Two parallel flat links in a robot's leg must act as one crank. Your part keeps them apart. Their inner faces are 42.3 mm from each other, and the links are 14 mm wide.

A turned steel pin of 4.38 mm diameter runs through both links and through your part, on the links' centreline. An M3 screw in each end of the pin pulls the links together on to your part, with about 1 kN.

The leg's mass matters, since it is swung at every step. We need 40 a year.

The pin does the locating, so the spacer only has to take the clamping force and be the right length. A tube round the pin does that: 42.3 mm long, bored 4.4 mm for 0.02 mm of play, and 6 mm outside.

The wall is 0.8 mm. After the 0.2 mm chamfers each end face has π/4 × (5.6² − 4.4²) = 9.4 mm², so 1 kN presses with 106 MPa. That is well below the yield of 6061-T6, near 275 MPa. A 0.5 mm wall would see 226 MPa, too near it.

At 6 mm the outside also stays well within the links' width of 14 mm.

It is turned from bar and reamed through, with both ends faced square, since they set the links parallel. In aluminium it weighs 1.5 g.

The model, in CadQuery:

```python
"""Link spacer."""

import cadquery as cq

SKIN = 1
FORK_PLAY = 0.3  # play of the 40 mm high servo in its sheet cradle, which sets how far apart the links lie
BIG_HEIGHT = 40
BIG_CASE_FORK = BIG_HEIGHT + FORK_PLAY
LINK_INSIDE = BIG_CASE_FORK / 2 + SKIN
LINK_SPACER_D = 6
SPACER_BORE = 4.4
SPACER_BREAK = 0.2

result = (
    cq.Workplane("XY")
    .cylinder(2 * LINK_INSIDE, LINK_SPACER_D / 2)
    .edges("%CIRCLE")
    .chamfer(SPACER_BREAK)
    .faces(">Z")
    .workplane(origin=(0, 0, 0))
    .hole(SPACER_BORE)
)
```
